At the back of an actuator, a pivot plate has to be joined to a steel belt cover. This piece closes the cover and passes the pivot's load into its walls.

- Datum: screw axis and rear face; Y towards the motor.
- Cover: hollow section 160 x 80 x 3 in S235, centred on Y 43, permanently joined.
- Pivot plate: 79 x 72, 16 thick, centred on the axis and flat on the rear face. M10 x 30 screws with 2.5 mm washers at (±29, ±26); 5 x 12 dowels at (0, ±26).
- Six M6 x 50 cap screws pass through at (±32.5, ±10) and (±10, 114.5) to threads that begin 35.5 mm beyond the inner face. Four heads lie under the pivot plate.
- Load: 7.2 kN at the axis, 130 N m tipping.
- Width 82 mm at most; every gram counts.
- Indoors, 900 a year.

The M10 screws set the thickness: 11.5 mm of each is left below the pivot plate, so 12 mm of S235 gives them full thread. The outline is 80 x 160, laser cut, and welds readily to the cover. The pivot plate is nearly as wide, so its edges lie over the side walls and the thrust goes straight into them.

The M6 heads are sunk 7.5 mm. That puts them 1.5 mm below the face, clear of the pivot plate, and leaves 4.5 mm under each head. The screws then reach 10 mm into their threads.

Away from the pivot the plate does little, so a pocket 64 across and 8 deep is milled from the inside. It takes out 0.2 kg (3,217 mm² × 8 mm of steel) and leaves a 4 mm floor. All holes are made after welding, in line with the cover, because welding would pull them out of place.

CAD program (CadQuery, mm):

```python
"""Rear plate. Its rear face lies on z = 0, the cover on top."""

import cadquery as cq

AXIS_HEIGHT = 37.5
CLEARANCE = {5: 5.5, 6: 6.6, 10: 11}  # hole for each screw size
COUNTERBORE = 11  # for M6 heads
WIDTH = 80
PLATE_TOP = 123.5
COVER_SCREWS = [(side * x, y) for x, y in ((32.5, -10), (32.5, 10), (10, 114.5)) for side in (-1, 1)]
PLATE_MID = (PLATE_TOP - AXIS_HEIGHT) / 2
COVER_H = 160
REAR_PLATE_T, REAR_PLATE_CORNER, REAR_PLATE_EDGE, SEAM = 12, 4.5, 1, 0.5
LIGHTENING_D, LIGHTENING_Y, LIGHTENING_DEPTH, COVER_SCREW_SINK = 64, 75, 8, 7.5
DOWEL_D = 5
DOWEL_HOLE_DEPTH = 7
TRUNNION_BOLTS = [(x, y) for x in (-29, 29) for y in (-26, 26)]
TRUNNION_DOWELS = [(0, -26), (0, 26)]

plate = (
    cq.Workplane("XY", origin=(0, PLATE_MID, 0))
    .rect(WIDTH, COVER_H)
    .extrude(REAR_PLATE_T)
    .edges("|Z")
    .fillet(REAR_PLATE_CORNER)
    .faces("<Z")
    .chamfer(REAR_PLATE_EDGE)
    .faces(">Z")
    .chamfer(SEAM)
    .faces(">Z")
    .workplane(origin=(0, LIGHTENING_Y, REAR_PLATE_T))
    .hole(LIGHTENING_D, LIGHTENING_DEPTH)
)

plate = (
    plate.copyWorkplane(cq.Workplane("XY"))
    .pushPoints(COVER_SCREWS)
    .circle(CLEARANCE[6] / 2)
    .cutBlind(REAR_PLATE_T)
    .pushPoints(COVER_SCREWS)
    .circle(COUNTERBORE / 2)
    .cutBlind(COVER_SCREW_SINK)
    .pushPoints(TRUNNION_BOLTS)
    .circle(10 / 2)  # M10
    .cutBlind(REAR_PLATE_T)
    .pushPoints(TRUNNION_DOWELS)
    .circle(DOWEL_D / 2 - 0.005)
    .cutBlind(DOWEL_HOLE_DEPTH)
)

result = plate
```
